This cover closes the right side of a quadcopter's body against grit and fingers. Positions are in mm: out from the midline, toward the tail from the midpoint between the motors, and up from the bottom plate. It locates on 6 mm standoffs at (14, −149), (18.5, 2) and (20, 78), under a top plate at 39 mm that must rest on the standoffs alone. Arms pass below 13 mm at −171 to −103 and −63 to −12; their wires pass above them, up to 24 mm high, at −137 to −112 and −49 to −25. Between the two sets of wires the boards reach out to 23.5, and the middle plate under them, 9 to 13 mm up, to 26, and to 27 beside the arms. Cargo straps 25 mm wide cross on the bottom plate at −99 and 94, battery straps under the top plate at −59 and 54. A USB socket at (−81, 28.8 up) needs access, and a 9 W transmitter at 25 to 67 needs air. 400 a year.

No load passes through the cover, so it is a 1.6 mm shell. It is printed in PA12: 400 a year of one hand would not pay for a mould with this many openings.

Three sleeves, bored 6.6 mm, drop over the standoffs. The shell ends 0.3 mm below the top plate, and the sleeves end lower still, each leaving room for a 2 mm O-ring squeezed by 0.45 mm. The top plate thus holds the cover down without resting on it.

The side swells to 31 mm beside the boards, which leaves 5.9 mm between boards and wall. The middle plate comes closer: 3.4 mm at its waist and 1.4 mm beside the arms. Notches in the lower edge let arms, wires and cargo straps through, and the upper edge has notches for the battery straps. A 17 × 8 mm window gives access to the USB socket. Beside the transmitter are a 29 × 6 mm opening and a grille of six slots.

The model, in CadQuery:

```python
"""Right cover. It lies at negative X. Z counts from the aircraft's feet: the bottom plate's upper face is at Z = 13."""

import cadquery as cq

PLATE_T = 4
ARM_T = 9
BODY_GAP = 26
BOTTOM_Z = 9
ARM_Z = BOTTOM_Z + PLATE_T
MID_Z = ARM_Z + ARM_T
DECK_Z = MID_Z + PLATE_T
TOP_Z = DECK_Z + BODY_GAP
PRINT_PLAY = 0.3
STACK_Y = -81
STANDOFF_D = 6
SHORT_POST = (14, -149)
LONG_POSTS = [(18.5, 2), (20, 78), (19, 112)]
TOP_HALF = 26.5
REAR_FLANK = [(25.5, 56), (28.5, 63), (28.5, 119)]
CARGO_Y, CARGO_WAY = (-99, 94), (26, 3)  # two 25 mm cargo straps pass straight across the bottom plate
COVER_FACE = [(25, -170), (25.5, -126), (31, -98), (31, -68), (26.5, -46), (25.5, -34), *REAR_FLANK]
COVER_WALL, SLEEVE_D, SLEEVE_BORE = 1.6, 9.8, STANDOFF_D + 2 * PRINT_PLAY
COVER_TOP = TOP_Z - PRINT_PLAY  # the top plate bears on the standoffs alone
COVER_RING, RING_SQUEEZE = (STANDOFF_D, 2), 0.45  # an O-ring on each sleeve lets the top plate hold the cover down
SLEEVE_TOP = TOP_Z - COVER_RING[1] + RING_SQUEEZE
USB_WINDOW = (17, 8)
BOSS_AT, BOSS_D, BOSS_H, INTAKE_AT, INTAKE, GRILLE_AT, GRILLE_PITCH = (-80, 24), 21, 1.5, (41, 18), (29, 6), (38, 34), (9, 6)
SLASHES = [((11, 34), 30, 4.5, 42), ((89, 24), 14, 2, 50), ((102, 31), 14, 2, 50)]  # middle, length, width, slant
ARM_NOTCHES, WIRE_NOTCHES, WIRE_NOTCH_TOP = [(-171, -103), (-63, -12)], [(-137, -112), (-49, -25)], 37.5
STRAP_Y, STRAP_W, STRAP_T = (-59, 54), 25, 2
BOARD_T = 1.6
GROMMET_SHORT = 2.2
GROMMET_LONG = 3.2
GROMMET_H = GROMMET_SHORT + BOARD_T + GROMMET_LONG
STACK_NUT = (3, 5.5, 2.4)
STACK_Z = DECK_Z + STACK_NUT[2]
FC_Z = STACK_Z + GROMMET_H + GROMMET_LONG
USB_Z = FC_Z + BOARD_T + 1.6


def block(xs, ys, zs):
    """A box between two values on each axis."""
    (x0, x1), (y0, y1), (z0, z1) = sorted(xs), sorted(ys), sorted(zs)
    return cq.Workplane("XY", origin=(x0, y0, z0)).box(x1 - x0, y1 - y0, z1 - z0, centered=False)


COVER_POSTS = [SHORT_POST] + LONG_POSTS[:2]


def cover_body(inset):
    """What lies inside the left cover's outer face, less the inset; it leans in to the top plate."""
    outline = [(x - inset, y) for x, y in COVER_FACE] + [(0, COVER_FACE[-1][1]), (0, COVER_FACE[0][1])]
    body = cq.Workplane("XY", origin=(0, 0, ARM_Z)).polyline(outline).close().extrude(COVER_TOP - ARM_Z)
    edge = TOP_HALF - 1.4 * inset
    lean = (
        cq.Workplane("XZ")
        .polyline([(edge, TOP_Z), (edge + 12, TOP_Z - 10), (edge + 12, TOP_Z)])
        .close()
        .extrude(200, both=True)
    )
    return body.cut(lean)


def make_left_cover():
    bulge, far = max(x for x, y in COVER_FACE), (0, 40)
    part = cover_body(0).cut(cover_body(COVER_WALL))

    for (x, y), floor in zip(COVER_POSTS, (DECK_Z + PRINT_PLAY, ARM_Z, ARM_Z)):
        wall = next(a for a, b in reversed(COVER_FACE) if b < y) - 1
        height = SLEEVE_TOP - floor
        base = cq.Workplane("XY", origin=(x, y, floor))
        rib = base.box(wall - x, 3, height, centered=(False, True, False))
        bore = base.circle(SLEEVE_BORE / 2).extrude(height)
        part = part.union(base.circle(SLEEVE_D / 2).extrude(height).union(rib).cut(bore))

    part = part.union(cq.Workplane("YZ", origin=(bulge, 0, 0)).center(*BOSS_AT).circle(BOSS_D / 2).extrude(BOSS_H))

    side = cq.Workplane("YZ", origin=(20, 0, 0))
    for middle, size, radius in (((STACK_Y, USB_Z), USB_WINDOW, 3), (INTAKE_AT, INTAKE, 1.5)):
        window = side.pushPoints([middle]).rect(*size).extrude(20).edges("|X").fillet(radius)
        part = part.cut(window)
    grille = [
        (GRILLE_AT[0] + i * GRILLE_PITCH[0], GRILLE_AT[1] + j * GRILLE_PITCH[1])
        for i in (-1, 0, 1)
        for j in (-0.5, 0.5)
    ]
    part = part.cut(side.pushPoints(grille).slot2D(6, 2).extrude(20))
    for middle, length, width, slant in SLASHES:
        part = part.cut(side.pushPoints([middle]).slot2D(length, width, slant).extrude(20))

    for ys in ARM_NOTCHES:
        part = part.cut(block(far, ys, (0, DECK_Z + PRINT_PLAY)))
    for ys in WIRE_NOTCHES:
        part = part.cut(block(far, ys, (0, WIRE_NOTCH_TOP)))
    for y in CARGO_Y:
        part = part.cut(block(far, (y - CARGO_WAY[0] / 2, y + CARGO_WAY[0] / 2), (0, ARM_Z + CARGO_WAY[1])))
    for y in STRAP_Y:
        part = part.cut(block(far, (y - STRAP_W / 2 - 0.5, y + STRAP_W / 2 + 0.5), (TOP_Z - STRAP_T - 0.5, TOP_Z)))
    return part


result = make_left_cover().mirror("YZ")
```
